A toy robot's right arm is a hollow shell in two halves, joined for good. This is the half away from the body, in gloss black, 30,000 a year.

Datum: the shoulder pin's axis, in the plane where the halves meet.

- Shoulder pod: a ball of 12.4 mm radius round the datum, with a button reaching 13 mm. The arm spreads over it.
- A link hangs from the pin: stem 7 mm wide, 6.4 mm front to back, 22.8 mm long, with ears 9.4 mm wide from 15.4 to 20 mm down. It must be held fast.
- The forearm's axis starts 28 mm down and leans 20° forward. The wrist face lies 15.8 mm along it.
- The claw's peg enters there: 8 mm journal, O-ring squeezed to 1.2 mm behind a 2 mm floor, 12.6 mm head. On the head, a lug 90° wide, 6 mm in radius, ends 6.6 mm above the wrist face and points inward at rest.
- The claw turns 90° each way, then stops against this half: 0.45 N m.
- Pull on the claw: 90 N.

Because the halves close sideways, they can trap both the link and the claw's peg without screws. The half is injection moulded in ABS, which takes a gloss and welds well.

At the top, a hollow of 13.2 mm radius clears the pod's button. Two cross walls, 1.8 mm thick, fit above and below the link's ears and carry the pull. Solid ones would show on the gloss: they would be 1.9 mm thick where they meet the 1.6 mm side wall, and a root much over half the wall leaves a sink mark. So each is hollow on the face away from the ears, with a 0.8 mm skin and four 0.8 mm ribs that run in from the side wall, 1.8 mm deep in all. The outer two ribs flank the link's stem and hold it front to back. Half the pull, 45 N on a 2 mm lever, gives about 31 MPa in tension and 44 MPa in compression, without counting the help of the front and rear walls.

The wrist has a bore of 8.4 mm, with 0.2 mm a side for the scatter of a weld. Above the peg's head stands a stop rib 90° wide and 1.2 mm thick. With the 90° lug it leaves 180° of turn. At 0.45 N m it sees 92 N, or about 35 MPa, so it is a spot to test first, together with the pull on the hollowed cross walls, whose ribs see 44 MPa. The rib gets thicker toward its root, from 1.2 mm at the free edge to 1.3 mm: with the draft the other way, it would lock in the mould by up to 0.04 mm a face.

The side wall is 1.6 mm thick in the upper arm. At the forearm's raised ring a plain wall would be 2.7 mm, and solid posts under the dowels 2.8 mm across at the root. These would sink too, so the side wall behind the ring is hollowed to 1.6 mm, short of the seam's land, and each post is a cross of 0.8 mm ribs. The dowel on it is a cross too, of slightly thinner ribs and 1.8 mm over them, as a round one would lock the mould's core beneath it. Beside the land, where the hollow can't go, the ring stays about 3 mm thick. The stop rib needs its thickness, but with a forearm of 16.6 mm below the ring its 1.3 mm would stand on a 1.6 mm wall and sink as well. So the forearm is 18 mm all the way from the ring to the wrist, and the inner half's designer is asked for the same. The wall behind the rib is then 2.2 mm, and the rib's root 0.6 of that. Still look for a sink mark there, and on the ring beside the land, on the first mouldings. Along the seam a 1.5 mm land carries an energy director 0.35 mm high, and two 1.8 mm dowels locate the other half. A shallow groove outside marks the joint as a panel line.

The model, in build123d:

```python
"""Right outer arm."""

import math
from functools import cache
from build123d import *

ELBOW_BEND = 20
ELBOW_DROP, FOREARM = 28, 15.8
WRIST_RANGE = 90
WALL = 2
THIN_WALL = 1.6
STOP_WALL = 1.2
CORED_RIB = 0.7  # at the tip; draft brings it to about 0.8 at the root, half the gloss wall, so that it doesn't sink
DRAFT, RIB_DRAFT, LEAD_IN = 1, 0.6, 0.3
SLIP, EASE, RUN, WELDED_RUN = 0.05, 0.1, 0.15, 0.2  # play a side: keys and lips, drop-in seats, journals, journals across a weld
SEAM_W = 0.5
SEAM_DEPTH = 0.3
DOWEL_D, DOWEL_H, DOWEL_POST_D, DOWEL_SOCKET_D = 1.8, 2.2, 2.6, 3.8  # moulded pins that locate welded halves
DIRECTOR, FLASH_TRAP_W = (0.5, 0.35), 0.6  # the energy director of an ultrasonic weld (base, height), and the groove that takes its melt
WRIST_RING = (9.5, 1.5, 1.2)
WRIST_JOURNAL_D = 8
RING_STRETCH, RAMP_L = 0.2, 1.5  # a ring grips its spigot; the ramp on a seam's edge squeezes it as the shells close
LINK_W = 7
LINK_T = 6.4
LINK_EARS = (15.4, 20)
BULKHEAD, BULKHEAD_RIBS = 1.8, (-3.5, -1.2, 1.2, 3.5)  # the outer two ribs flank the link's stem
ARM_CUP_R = 13.2
ARM_ROWS = [(11, 0, 7.6, 8.7, 8), (17, 0, 7.9, 8.3, 8), (23, 2, 8.1, 7.7, 7.9), (28, 10, 8.3, 7.7, 7.9)]  # drop, tilt, outer, inner, half depth
ARM_DOWELS, WELD_FACE = [(0, -25.5), (-2.1, -33.7)], 1.5  # width of the face that is welded
CROOK = [(-8.1, -24, 0), (-13, -24, 0), (-13, -28.6, 0), (-8.3, -30.2, 0)]
ELBOW_GUARD = [(7, -22.5, 0), (10, -32, 1), (10, -34, 0.6), (7, -34, 0)]
RING_D, RING_FROM, RING_TO = 19, 5.6, 9
CUFF_D, CUFF_END_D, CUFF_END, WRIST_D = 16.6, 18, 14.7, 15  # the arm enters the ring at the first, and leaves it at the second to back the stop rib
WRIST_STUD_AT, WRIST_STUD_D, WRIST_STUD_SEAT_D = 13.4, 2.6, 4.4
CUFF_BORE = 13.6
WRIST_HEAD_T = 1.8
WRIST_BORE = 4
WRIST_LUG, WRIST_LUG_T = 90, 1.6  # degrees wide, thickness
WRIST_TOP = WALL + WRIST_RING[2] + WRIST_HEAD_T + WRIST_LUG_T


def tan(degrees):
    return math.tan(math.radians(degrees))


def polar(r, degrees):
    return r * math.cos(math.radians(degrees)), r * math.sin(math.radians(degrees))


def oblong(w, h, r=0, x=0, y=0):
    return [(x + w / 2, y - h / 2, r), (x + w / 2, y + h / 2, r), (x - w / 2, y + h / 2, r), (x - w / 2, y - h / 2, r)]


def outline(corners, z=0, inset=0):
    """A face at height z through corners (x, y, radius), anticlockwise, drawn in by inset."""
    points, bends = [Vector(x, y, z) for x, y, _ in corners], []
    for k, (point, (_, _, radius)) in enumerate(zip(points, corners)):
        a, b = (point - points[k - 1]).normalized(), (points[(k + 1) % len(points)] - point).normalized()
        turn = math.atan2(a.cross(b).Z, a.dot(b))
        point = point + Vector(-a.Y - b.Y, a.X + b.X) * (inset / (1 + a.dot(b)))
        radius = radius and max(radius - inset * math.copysign(1, turn), min(radius, 0.4))
        run = radius * math.tan(abs(turn) / 2)
        bends.append((point - a * run, point + (b - a).normalized() * radius * (1 / math.cos(turn / 2) - 1), point + b * run))
    edges = []
    for bend, following in zip(bends, bends[1:] + bends[:1]):
        if (bend[2] - bend[0]).length > 1e-6:
            edges.append(Edge.make_three_point_arc(*bend))
        edges.append(Edge.make_line(bend[2], following[0]))
    return Face(Wire(edges))


def notch(angle, rib_w, root_r, turn=0):
    """What a stop rib sweeps in a flange that turns through angle; its middle points along turn."""
    reach = 3 * root_r
    with BuildSketch() as swept:
        Polygon((0, 0), *(polar(reach, turn + angle * (k / 4 - 0.5)) for k in range(5)), align=None)
        for end in (1, -1) if rib_w else ():
            Rectangle(reach, rib_w, rotation=turn + end * angle / 2, align=(Align.MIN, Align.CENTER))
        Circle(root_r, mode=Mode.SUBTRACT)
    return swept.face()


def prism(sketch, z0, z1, on=Plane.XY):
    return on * Solid.extrude(Pos(0, 0, z0) * sketch, (0, 0, z1 - z0))


def post(d, tip, root, on=Plane.XY, draft=DRAFT):
    """A boss, or the core of a well: d at its tip, drafted out toward its root."""
    plane = Plane((0, 0, tip), x_dir=(1, 0, 0), z_dir=(0, 0, root - tip))
    return on * Solid.make_cone(d / 2, d / 2 + abs(root - tip) * tan(draft), abs(root - tip), plane)


def rib(corners, tip, root, on=Plane.XY, draft=RIB_DRAFT):
    """A rib or block, or the core of a pocket: that outline at its tip, drafted out toward its root."""
    base = outline(corners, root, -abs(root - tip) * tan(draft))
    with BuildPart() as block:
        extrude(base, abs(tip - root), dir=(0, 0, tip - root), taper=draft) if tip > root else extrude(-base, root - tip, taper=draft)
    return on * block.solid()


def cross(size, tip, root, on=Plane.XY, thick=CORED_RIB):
    """Two crossed ribs, where a solid post would sink the gloss face."""
    with BuildPart() as ribs:
        add([rib(oblong(*arm), tip, root) for arm in ((size, thick), (thick, size))])
    return on * ribs.solid()


def plate(sketch, z0, z1, on=Plane.XY):
    """A flange that is parted through its axis: both faces are drafted along the plane's Y."""
    reach = 20
    lean = reach * tan(RIB_DRAFT)
    draw = outline([(-reach, z0 + lean, 0), (0, z0, 0), (reach, z0 + lean, 0), (reach, z1 - lean, 0), (0, z1, 0), (-reach, z1 - lean, 0)])
    return on * (prism(sketch, z0 - 1, z1 + 1) & prism(draw, -reach, reach, Plane.YZ))


def turned(profile, axis=Axis.Z, mode=Mode.ADD, on=Plane.XY):
    """Revolves a profile of corners (radius, height) or (radius, height, fillet) about an axis of the plane."""
    along = on.from_local_coords(axis.direction) - on.origin
    across = on.y_dir if axis == Axis.X else on.x_dir
    section = Plane(on.origin, x_dir=across, z_dir=across.cross(along)) * outline([(*p, 0)[:3] for p in profile])
    return revolve(section, Axis(on.origin, along), mode=mode)


def journal_seat(d, ring, on=Plane.XY):
    """Its seat in two shells that close along the plane's Y. Bore and seam lead the ring in on ramps that are deeper than its squeeze."""
    bore, cord, room = ring
    r, drop, reach = d / 2, cord - room + RUN, ring_radius(ring) + LEAD_IN
    with BuildPart() as seat:
        turned([(0, -LEAD_IN), (r + 2 * LEAD_IN, -LEAD_IN), (r, LEAD_IN), (r, WALL - drop), ((bore + cord) / 2, WALL + RUN),
                ((bore + cord) / 2, WALL + 2 * LEAD_IN), (0, WALL + 2 * LEAD_IN)])
        ramps = outline([(0, WALL - drop - SLIP, 0), (1.5 * RAMP_L, WALL + drop / 2, 0), (-1.5 * RAMP_L, WALL + drop / 2, 0)])
        add(prism(ramps, -reach, reach, Plane.YZ))
    return on * seat.solid()


def ring_radius(ring):
    """How far a ring on its spigot reaches from the axis."""
    return (ring[0] + RING_STRETCH) / 2 + ring[1]


def dowel_post(side, root, on=Plane.XY):
    return cross(DOWEL_POST_D, 0, root, on) if side > 0 else post(DOWEL_SOCKET_D, 0, root, on)


def dowel(side, depth, on=Plane.XY):
    """The pin on one welded half (side 1), or its socket in the other; the half lies on the plane's +Z."""
    with BuildPart() as pin:
        if side > 0:
            turned([(0, -DOWEL_H), (DOWEL_D / 2 - 0.3, -DOWEL_H), (DOWEL_D / 2, 0.4 - DOWEL_H), (DOWEL_D / 2, 0.5), (0, 0.5)], on=on)
            # Thinner than the post's ribs, so that the mould's core can draw past it
            add(cross(2 * DOWEL_D, -DOWEL_H - LEAD_IN, 1, on, CORED_RIB - 2 * SLIP), mode=Mode.INTERSECT)
        else:
            add(post(DOWEL_D + SLIP - 2 * (depth - DOWEL_H) * tan(DRAFT), depth, -1, on))
    return pin.part


def weld_seam(side, paths, inward):
    """Along the seam of a half that lies toward inward. Side 1 is moulded with an energy director, which the weld melts into the flash trap of
    side -1 until the lands on both sides of it meet. It is drawn as moulded, so its tip stands in the trap's floor by what melts."""
    base, high = DIRECTOR
    half, deep = FLASH_TRAP_W / 2, base * high / 2 / FLASH_TRAP_W
    ridge = [(base / 2, 0), (0, high), (-base / 2, 0)] if side > 0 else [(half, deep), (-half, deep)]
    profile = [(ridge[-1][0], -LEAD_IN), (ridge[0][0], -LEAD_IN), *ridge]
    for path in paths:
        up = Vector(inward) * -side
        start = Plane(path @ 0, x_dir=up.cross(path % 0), z_dir=path % 0)
        sweep(start * outline([(x, y, 0) for x, y in profile]), path, mode=Mode.ADD if side > 0 else Mode.SUBTRACT)


FOREARM_AT = Pos(0, 0, -ELBOW_DROP) * Rot(-ELBOW_BEND, 0, 0)  # the forearm runs down this place's Z axis


def arm_section(place, wide, deep):
    """Half an ellipse on the +X side of the arm's seam."""
    arc = Edge.make_ellipse(wide, deep, start_angle=-90, end_angle=90)
    return place * Face(Wire([arc, Edge.make_line(arc @ 1, arc @ 0)]))


def arm_rows(side):
    return [(Pos(0, -0.3 * (drop == ELBOW_DROP), -drop) * Rot(-tilt, 0, 0), outer if side > 0 else inner, deep)
            for drop, tilt, outer, inner, deep in ARM_ROWS]


@cache
def arm_body(side, inset=0):
    """The outer (1) or inner (-1) half of the arm, drawn on +X and hanging from the spread pin."""
    rows = [*arm_rows(side), (FOREARM_AT * Pos(0, 0, -RING_FROM - 1.2), CUFF_D / 2, 7.9)]
    ring, wrist = RING_D / 2 - inset, WRIST_D / 2 - inset
    with BuildPart() as cuff:
        turned([(0, -FOREARM - 0.2), (wrist - 0.5, -FOREARM - 0.2), (wrist, -CUFF_END - 0.2), (CUFF_END_D / 2 - inset, -CUFF_END, 1),
                (CUFF_END_D / 2 - inset, -RING_TO - 0.1),
                (ring, -RING_TO + 0.1, 0.5), (ring - 0.3, -RING_FROM - 0.3, 1.4), (0, -RING_FROM + 0.6)])
        add(Rot(0, 0, 90) * plate(outline(oblong(30, 30)), -FOREARM, 0), mode=Mode.INTERSECT)
        split(bisect_by=Plane.YZ)
    with BuildPart() as body:
        loft([arm_section(place, wide - inset, deep - inset) for place, wide, deep in rows])
        add(FOREARM_AT * cuff.part)
    return body.part


def arm_room_rows(side):
    *upper, (elbow, wide, deep) = arm_rows(side)
    r, wall = CUFF_BORE / 2, WELD_FACE + SEAM_DEPTH
    return [*((place, w - THIN_WALL, d - wall) for place, w, d in upper), (elbow * Pos(0, 0.2), wide - THIN_WALL, deep - wall - 0.2),
            (FOREARM_AT * Pos(0, 0.2, -RING_FROM), r - 0.2, r - 1), (FOREARM_AT * Pos(0, 0, -RING_TO - 1), r, r - 0.2),
            (FOREARM_AT * Pos(0, 0, WALL - FOREARM) * Rot(0, -RIB_DRAFT, 0), r + 0.1, r)]


def ring_hollow():
    """Thins the side wall behind the forearm's ring, short of the land that is welded."""
    r, top, low, slope = RING_D / 2 - THIN_WALL - 0.1, -RING_FROM - 2, 1 - RING_TO, 2.8
    with BuildPart() as hollow:
        turned([(0, low - slope), (r - slope, low - slope), (r, low), (r, top), (r - slope, top + slope), (0, top + slope)])
        add(rib(oblong(10.4, 5, 0, 0, low - 0.5), r + 0.5, 1, Plane.YZ), mode=Mode.INTERSECT)
    return hollow.part


@cache
def arm_room(side):
    with BuildPart() as room:
        loft([arm_section(*row) for row in arm_room_rows(side)], ruled=True)
        split(bisect_by=Plane.YZ)
        add(FOREARM_AT * ring_hollow())
    return room.part


WRIST_AT = FOREARM_AT * Pos(0, 0, -FOREARM)
WRIST_HUB = WRIST_BORE / 2 + THIN_WALL  # radius of the peg beside its stop lug


def arm_openings():
    """The cup that clears the pod, and the wrist's bearing."""
    return [Solid.make_sphere(ARM_CUP_R, Plane.XZ), journal_seat(WRIST_JOURNAL_D + 2 * WELDED_RUN, WRIST_RING, WRIST_AT * Rot(0, 0, 90))]


def arm_seam():
    """The middle of the front and the rear wall, from the cup to the wrist."""
    walls = [[(place * Pos(0, s * (deep + WELD_FACE / 2))).position for place, _, deep in arm_room_rows(1)] for s in (1, -1)]
    return [Edge.make_spline([Wire.make_polygon(wall, close=False) @ (k / 24) for k in range(1, 24)]) for wall in walls]


@cache
def arm_half(side):
    """The outer half (1) with dowels, energy director and the wrist's stop, or the inner half (-1), both drawn on +X."""
    first, last = LINK_EARS
    dowels = [(0, y, z) for y, z in ARM_DOWELS]
    forearm = Plane(FOREARM_AT)
    with BuildPart() as bulkheads:
        for away, face in ((-1, first - EASE), (1, last + EASE)):  # a skin toward the link's ears, and ribs on the face away from them
            add(rib(oblong(20, CORED_RIB, 0, 0, -face - away * CORED_RIB / 2), 0, 10, Plane.YZ))
            add([rib(oblong(CORED_RIB, BULKHEAD - 0.3, 0, y, -face - away * (BULKHEAD + 0.3) / 2), 0, 10, Plane.YZ) for y in BULKHEAD_RIBS])
        Box(LINK_W + 2 * SLIP, LINK_T + 2 * SLIP, 60, mode=Mode.SUBTRACT)
    with BuildPart() as room:
        add(arm_room(side))
        add(bulkheads.part, mode=Mode.SUBTRACT)
        with Locations(*dowels):
            add(dowel_post(side, 10, Plane.YZ), mode=Mode.SUBTRACT)
        if side > 0:
            stop = notch(360 - 2 * WRIST_RANGE - WRIST_LUG, 0, WRIST_HUB + WELDED_RUN)
            block = rib(oblong(20, STOP_WALL, 0, 0, WRIST_TOP - STOP_WALL / 2), WRIST_BORE / 2, 10, Plane.YZ)  # thickens toward the wall
            add(WRIST_AT * (prism(stop, WRIST_TOP - 2 * STOP_WALL, WRIST_TOP + STOP_WALL) & block).solid(), mode=Mode.SUBTRACT)
    with BuildPart() as seam:
        Box(SEAM_W, 40, 100)
        add(arm_body(side, SEAM_DEPTH), mode=Mode.SUBTRACT)
    with BuildPart() as stud:
        face = CUFF_END_D / 2
        turned([(0, face - 2), (WRIST_STUD_SEAT_D / 2, face - 2), (WRIST_STUD_SEAT_D / 2, face + 0.3, 0.3), (WRIST_STUD_D / 2, face + 0.4),
                (WRIST_STUD_D / 2, face + 1.7, 1.1), (0, face + 1.7)],
               on=Plane(forearm.from_local_coords((0, 0, -WRIST_STUD_AT)), x_dir=(-1, 0, 0), z_dir=-forearm.y_dir))
        split(bisect_by=Plane.YZ)
    with BuildPart() as shell:
        add(arm_body(side))
        add(seam.part, mode=Mode.SUBTRACT)
        add(rib(CROOK, -1, 9, Plane.YZ, DRAFT), mode=Mode.SUBTRACT)
        add(stud.part)
        if side < 0:
            add(prism(outline(ELBOW_GUARD[::-1]), -1.5, 1.5, Plane.XZ))
        add([room.part, *arm_openings()], mode=Mode.SUBTRACT)
        weld_seam(side, arm_seam(), (1, 0, 0))
        with Locations(*dowels):
            add(dowel(side, 5.5, Plane.YZ), mode=Mode.ADD if side > 0 else Mode.SUBTRACT)
    return shell.part


result = mirror(arm_half(1), Plane.YZ)
```
